Three protective windows in a laser cutting head sit in drawers, and each drawer's front needs a seal that keeps metal dust from the optics; gas pressure is held elsewhere. About the middle of the drawer, its flange is 86 x 24 mm and stops 2 mm from the head's face; the drawer's body behind it is 46 x 16 mm, with a 4 mm fillet where its sides meet the flange, the pocket's mouth in the head measures 64 x 18 mm, and M3 screws pass 38 mm to each side. The lowest drawer is pulled daily for a check, each seal has to come out with its drawer, and 600 a year are needed.

A drawer that is opened daily needs a seal that closes under light force and springs back, so I choose closed-cell EPDM foam; dust and damp do not pass through its cells. It is 3 mm thick. The drawer stops with a 2 mm gap, which squeezes the foam by a third every time, however hard the screws are turned.

The outline matches the flange, 86 x 24 mm. The window inside is 56 x 16.6 mm. Sideways that leaves 5 mm beside the drawer's body, enough to clear the 4 mm fillet, on which the foam would otherwise ride up. Above and below, where there is no fillet, the window stays close to the body. There it still bears on about 3 mm of the head's face beyond the pocket's mouth.

Two 3.4 mm holes pass the screws through the broad ends. Glued to the flange, the gasket travels with the drawer. Laser-cut from sheet, it needs no die.

The part in build123d (millimetres):

```python
"""Drawer gasket, drawn unsqueezed. y runs out from the head's axis, with the head's face at 45 and the drawer's flange at 47; z runs up from the pocket's floor, so the drawer's middle is at z = 8."""

import math
from collections import namedtuple
from build123d import *

Screws = namedtuple("Screws", "kind d length way points")
CAP = "ISO4762"
RIGHT = (1, 0, 0)
FRONT = (0, 1, 0)
UP = (0, 0, 1)
CUT = Mode.SUBTRACT
HERE = Location()
CLEARANCE = {2: 2.4, 3: 3.4, 4: 4.5, 5: 5.5, 6: 6.6, 8: 9, 10: 11}
COUNTERBORE = {2: 4.4, 3: 6.5, 4: 8, 5: 9.5, 6: 11, 8: 14.5, 10: 17.5}


def spaced(count, pitch, middle=0):
    return [middle + pitch * (k - (count - 1) / 2) for k in range(count)]


def facing(point, way):
    return Plane(point, z_dir=way).location


HEAD_W = 90
GASKET_T = 3
GASKET_SET = 2
DRAWER_W = 46
DRAWER_H = 16
FLANGE_W = 86
FLANGE_H = 24
FLANGE_T = 6
FLANGE_Y = HEAD_W / 2 + GASKET_SET
DRAWER_SCREWS = Screws(CAP, 3, 16, FRONT, [(x, FLANGE_Y + FLANGE_T, DRAWER_H / 2) for x in spaced(2, 76)])


def outline(points):
    """A sketch through corners (u, v) or (u, v, radius)."""
    if sum(a[0] * b[1] - b[0] * a[1] for a, b in zip(points, points[1:] + points[:1])) < 0:
        points = points[::-1]
    with BuildSketch() as sketch:
        Polygon(*[p[:2] for p in points], align=None)
        for radius in sorted({p[2] for p in points if len(p) > 2 and p[2]}):
            rounded = [p[:2] for p in points if p[2:] == (radius,)]
            fillet([v for v in sketch.vertices() if any(math.dist((v.X, v.Y), p) < 0.001 for p in rounded)], radius)
    return sketch.sketch


def oblong(u0, u1, v0, v1, radius=0):
    return [(u0, v0, radius), (u1, v0, radius), (u1, v1, radius), (u0, v1, radius)]


def centred(w, h, radius=0, at=(0, 0)):
    return oblong(at[0] - w / 2, at[0] + w / 2, at[1] - h / 2, at[1] + h / 2, radius)


def prism(axis, start, end, *outlines, mode=Mode.ADD):
    """Extrudes outlines along an axis; they are drawn in (y, z), (x, z) or (x, y)."""
    plane, way = {"x": (Plane.YZ.offset(start), RIGHT), "y": (Plane.XZ.offset(-start), FRONT), "z": (Plane.XY.offset(start), UP)}[axis]
    extrude([plane * outline(points).face() for points in outlines], amount=end - start, dir=way, mode=mode)


def heads(rows, frames=(HERE,)):
    rows = [rows] if isinstance(rows, Screws) else rows
    return [frame * facing(point, row.way) for frame in frames for row in rows for point in row.points]


def drill(rows, frames, d, below, above=0):
    with Locations(*[head * Pos(0, 0, (above - below) / 2) for head in heads(rows, frames or (HERE,))]):
        Cylinder(d / 2, above + below, mode=CUT)


def clear(row, *frames, counterbore=0):
    """Clearance holes for a row of screws, repeated in each frame."""
    drill(row, frames, CLEARANCE[row.d], row.length)
    if counterbore:
        drill(row, frames, COUNTERBORE[row.d], 0, counterbore)


middle = (0, DRAWER_H / 2)
with BuildPart() as gasket:
    prism("y", FLANGE_Y - GASKET_T, FLANGE_Y, centred(FLANGE_W, FLANGE_H, 1, middle))
    prism("y", FLANGE_Y - GASKET_T, FLANGE_Y, centred(DRAWER_W + 10, DRAWER_H + 0.6, 1, middle), mode=CUT)
    clear(DRAWER_SCREWS)

result = gasket.part
```
